Through this part a drive at a robot's shoulder moves the upper arm by a rod. Sideways sizes run from the robot's middle plane, angles from the rear upward with the part at zero. On the far side, at 194 mm, sits a 360 mm reducer case with 18 M12 on 336 mm; on the near side a bearing of 80 mm bore waits at 90 to 112 mm. The rod's eye, 60 mm thick and 58 mm in radius, lies in the middle plane 500 mm straight back, on a pin of 38 mm near and 42 mm far, and swings 70° either way. Torque peaks at 14.7 kN m, rod force at 86 kN. Frame buffers, 231 mm out and 175 mm to the far side, are set for an ear 48 mm wide at -122°, and meet it with 100 kN when the part has turned to -20° and 120°. A 38.1 mm link tube passes 170 mm to that side, 201 mm from the axis. At zero, an 8 mm gauge pin passes through the frame's far cheek into the part, 298 mm out at 72°. 800 a year.

The rod pulls in the middle plane, 194 mm from the reducer's face. Carried there alone, 86 kN would tilt the reducer with 16.7 kN m. An 80 mm journal on the near side therefore gives the crank a second bearing.

Hub, arm and fork form one hollow body with side walls of about 18 mm, sand cast in ductile iron. The fork's tines stand 66 mm apart, 3 mm clear of each side of the eye. Their bores are 42 and 38 mm, so the stepped pin passes freely through the first before it grips.

From the 384 mm hub an ear, 48 mm wide, reaches to 266 mm radius and meets both buffers. A groove of 21 mm radius in the hub's rim lets the link tube pass.

The hub is dished toward the reducer. A 170 mm seat in its floor takes a bought plug, which keeps gear oil out of the hollow.

CAD program (CadQuery, mm):

```python
"""Crank."""

import math

import cadquery as cq


def polar(radius, angle):
    return radius * math.cos(math.radians(angle)), radius * math.sin(math.radians(angle))


CRANK = 500
DRAFT = 1.5
LINK_Y = 170
STOCK = 3  # left on cast faces that are machined
LEAD_IN = 0.8
TOOLING = 8  # holes by which a casting is screwed to the machine's table
PITCH = {3: 0.5, 4: 0.7, 5: 0.8, 6: 1, 8: 1.25, 10: 1.5, 12: 1.75, 14: 1.5, 16: 2, 20: 2.5, 24: 3}
EYE = "eye"  # in an outline: an arc about this point, not a rounded corner at it
BEARING_BORE, BEARING_WIDTH = 80, 22  # 6016
JOURNAL_D = round(BEARING_BORE + BEARING_BORE / 4000, 2)  # the middle of m5
GEAR_LENGTH, CASE_R, CASE_PCR, CASE_SCREW, CASE_SCREWS = 178, 180, 168, 12, 18
SPIGOT = 6
ARM_FACE_Y = 372  # the reducer's motor side
ARM_SEAT_Y = ARM_FACE_Y - GEAR_LENGTH
DAMPER_R = 231
ZERO_HOLE = 8
CRANK_ZERO = (298, 72)
CRANK_EAR, EAR_W = (266, -122), 48  # it meets the dampers: radius of the tip, angle
FOOT_R = 192
FOOT_IN_Y = 148
FOOT_BOSS_Y = 90
FORK_IN = 33
FORK_OUT = 84
FORK_PAD = 86
FORK_R = 62
NEAR_BORE, FAR_BORE = 38, 42
CRANK_SIDE = [(CRANK, 0, FORK_R, EYE), (385, 42, 200), (170, 52, 90), (0, 0, 112, EYE), (270, -112, 400)]
CRANK_ROOM = [(375, -58, 14), (-84, 72, 16), (0, 0, 94, EYE), (265, -94, 200)]
CRANK_SLOT = [(600, -130), (440, -130), (415, -45, 30), (-110, 100), (-110, 130), (600, 130)]
CRANK_HORN = [(0, 0, 150, EYE), (188, -20), (150, 170, 200), (130, 288, 20), (58, 310, 20), (0, 185, 60)]
CRANK_WEB = [(135, 0), (345, 0), (345, 36), (176, 56, 110), (146, 185), (135, 185)]
CRANK_WEB_PLAN = [(130, 66), (350, 66), (350, 76), (170, 136), (130, 136)]
CRANK_HORN_Y, CRANK_ZERO_Y, CRANK_DISH = (96, 140), 145, 76
LINK_COVE, LINK_COVE_ANGLES = (201, 21), (-45, 90)  # in the hub's rim, clear of the link tube: radius of its path, and its own
CORE_PLUG_D, CORE_PLUG_T = 170, 12  # keeps the gear oil out of the hollow


def outline(nodes, plane="XZ"):
    """A wire from corners (x, y), rounded corners (x, y, r) and eyes (x, y, r, EYE); with eyes they run anticlockwise."""
    count = len(nodes)
    centres = [cq.Vector(n[0], n[1]) for n in nodes]
    radii = [n[2] if len(n) == 4 else 0 for n in nodes]
    legs, angles = [], []
    for k in range(count):
        j = (k + 1) % count
        span = centres[j] - centres[k]
        angle = math.degrees(math.atan2(span.y, span.x) - math.acos((radii[k] - radii[j]) / span.Length))
        out = cq.Vector(*polar(1, angle))
        angles.append(angle)
        legs.append((centres[k] + out * radii[k], centres[j] + out * radii[j]))
    turns = []
    for k, node in enumerate(nodes):
        come, go = ((b - a).normalized() for a, b in (legs[k - 1], legs[k]))
        if len(node) == 4:
            sweep = (angles[k] - angles[k - 1]) % 360
            middle = centres[k] + cq.Vector(*polar(node[2], angles[k - 1] + sweep / 2))
            turns.append((legs[k - 1][1], middle, legs[k][0]))
        elif len(node) == 3:
            half = math.acos(come.dot(go)) / 2
            back = node[2] * math.tan(half)
            middle = centres[k] + (go - come).normalized() * (node[2] * (1 / math.cos(half) - 1))
            turns.append((centres[k] - come * back, middle, centres[k] + go * back))
        else:
            turns.append((centres[k],))
    wire = cq.Workplane(plane).moveTo(turns[0][0].x, turns[0][0].y)
    for k, turn in enumerate(turns):
        if k:
            wire = wire.lineTo(turn[0].x, turn[0].y)
        if len(turn) == 3:
            wire = wire.threePointArc(turn[1], turn[2])
    return wire.close()


def disc(radius, x=0):
    return cq.Workplane("XZ").moveTo(x, 0).circle(radius)


def pad(profile, start, end, edge=0, draft=DRAFT):
    """A side view drawn out from y = start to y = end, with draft, and with its free edges rounded."""
    body = profile.extrude(abs(end - start), taper=draft)
    if edge:
        body = body.faces("<Y").edges().fillet(edge)
    if end > start:
        body = body.mirror("XZ")
    return body.translate((0, start, 0))


def slab(profile, half, edge=0):
    """A side view drawn out both ways from its parting at y = 0."""
    return pad(profile, 0, -half, edge).mirror("XZ", union=True)


def turned(profile):
    """A solid about y from (radius, y) corners."""
    return outline(profile, "XY").revolve(360, (0, 0, 0), (0, 1, 0))


def swung(body, angle):
    """Turned about y, from x towards z."""
    return body.rotate((0, 0, 0), (0, -1, 0), angle)


def bore(d, depth):
    """Flat-bottomed, H7, with a lead-in; it goes in along -y."""
    r = d / 2
    return turned([(0, 0), (r + LEAD_IN, 0), (r, -LEAD_IN), (r, -depth), (0, -depth)])


def drill(d, depth):
    return turned([(0, 0), (d / 2, 0), (d / 2, -depth), (0, -depth - 0.3 * d)])


def tap(d, depth):
    r = d / 2
    core, deep = round(d - PITCH[d] + 0.01, 1), depth + 3 * PITCH[d]
    return turned([(0, 0), (r, 0), (r, -depth), (core / 2, -depth), (core / 2, -deep), (0, -deep - 0.3 * core)])


# Arm, fork and horn
crank = slab(outline(CRANK_SIDE), FORK_OUT, 14).union(slab(disc(37, CRANK), FORK_PAD + STOCK))
crank = crank.union(turned([(0, 60), (104, 60), (104, FORK_OUT), (118, CRANK_HORN_Y[0] + 2), (0, CRANK_HORN_Y[0] + 2)]))
crank = crank.union(pad(outline(CRANK_HORN), *CRANK_HORN_Y, edge=6))

web_plan = outline(CRANK_WEB_PLAN, "XY").extrude(220).translate((0, 0, -10))
crank = crank.union(pad(outline(CRANK_WEB), 0, CRANK_HORN_Y[1], draft=0).intersect(web_plan))

zero_pad = pad(outline([(-13, -26, 8), (13, -26, 8), (13, 26, 8), (-13, 26, 8)]), CRANK_HORN_Y[1] - 8, CRANK_ZERO_Y, 2)
crank = crank.union(swung(zero_pad.translate((CRANK_ZERO[0], 0, 0)), CRANK_ZERO[1]))

# A flange for the reducer's case, with the ear that meets the dampers
crank = crank.union(pad(disc(FOOT_R - 4), CRANK_HORN_Y[1] - 12, CRANK_HORN_Y[1] + 13))
tip, side = CRANK_EAR[0], EAR_W / 2
root = math.sqrt(FOOT_R**2 - side**2)
hub = (
    cq.Workplane("XZ")
    .moveTo(root, -side)
    .lineTo(tip - 8, -side)
    .tangentArcPoint((tip, -side + 8), relative=False)
    .lineTo(tip, side - 8)
    .tangentArcPoint((tip - 8, side), relative=False)
    .lineTo(root, side)
    .threePointArc((-FOOT_R, 0), (root, -side))
    .close()
)
crank = crank.union(swung(pad(hub, FOOT_IN_Y, ARM_SEAT_Y + SPIGOT, 3), CRANK_EAR[1]))

journal_end = -(FOOT_BOSS_Y + BEARING_WIDTH)
crank = crank.union(pad(disc(BEARING_BORE / 2 + 7), -FORK_OUT, journal_end))

# Room between the tines
slot = pad(outline(CRANK_SLOT), FORK_IN + 2, -FORK_IN - 2, draft=0)
slot_pad = pad(disc(36, CRANK), FORK_IN - STOCK, FORK_IN - STOCK + 8, draft=0)
crank = crank.cut(slot.cut(slot_pad).cut(slot_pad.mirror("XZ")))

cove = (
    cq.Workplane("XY", origin=(0, LINK_Y, 0))
    .moveTo(LINK_COVE[0], 0)
    .circle(LINK_COVE[1])
    .revolve(LINK_COVE_ANGLES[1] - LINK_COVE_ANGLES[0], (0, 0, 0), (0, -1, 0))
)
crank = crank.cut(swung(cove, LINK_COVE_ANGLES[0]))

# Cast hollow of the hub, inside the reducer's O-ring
dish = turned([(0, -CRANK_DISH), (125, -CRANK_DISH, 10), (148, -8), (150, STOCK), (CASE_R - STOCK, STOCK), (CASE_R - 1, 30), (0, 30)])
crank = crank.cut(dish.translate((0, ARM_SEAT_Y, 0)))
crank = crank.cut(pad(disc(CORE_PLUG_D / 2 - STOCK), 140, 55, draft=0))
crank = crank.cut(slab(outline(CRANK_ROOM), FORK_OUT - 18, 10))

# Tooling holes
clamp = drill(TOOLING, 56)
ear_x, ear_z = polar(DAMPER_R, CRANK_EAR[1])
for x, y, z in [(ear_x, ARM_SEAT_Y + SPIGOT, ear_z), (90, CRANK_HORN_Y[1], 255), (445, FORK_OUT, 15)]:
    crank = crank.cut(clamp.translate((x, y, z)))
crank = crank.cut(clamp.mirror("XZ").translate((445, -FORK_OUT, 15)))

# The spigot of the reducer's case, then its screws
crank = crank.cut(bore(2 * CASE_R, SPIGOT).translate((0, ARM_SEAT_Y + SPIGOT, 0)))
screw_hole = tap(CASE_SCREW, 24)
for k in range(CASE_SCREWS):
    x, z = polar(CASE_PCR, 360 * k / CASE_SCREWS)
    crank = crank.cut(screw_hole.translate((x, ARM_SEAT_Y, z)))

# Runs in the near side's bearing
r = JOURNAL_D / 2
journal = turned([
    (r - LEAD_IN, journal_end),
    (r + 15, journal_end),
    (r + 15, journal_end + BEARING_WIDTH),
    (r, journal_end + BEARING_WIDTH),
    (r, journal_end + LEAD_IN),
])
crank = crank.cut(journal)
crank = crank.cut(bore(CORE_PLUG_D, CORE_PLUG_T).translate((0, ARM_SEAT_Y - CRANK_DISH, 0)))

# Spot faces and bores of the fork
over = STOCK + 1
for y in (FORK_PAD, FORK_IN - over):
    spot = pad(disc(38, CRANK), y, y + over, draft=0)
    crank = crank.cut(spot).cut(spot.mirror("XZ"))
for d, y in ((FAR_BORE, FORK_PAD), (NEAR_BORE, -FORK_IN)):
    crank = crank.cut(bore(d, FORK_PAD - FORK_IN + 3).translate((CRANK, y, 0)))

zero_x, zero_z = polar(*CRANK_ZERO)
crank = crank.cut(bore(ZERO_HOLE, 20).translate((zero_x, CRANK_ZERO_Y, zero_z)))

result = crank
```
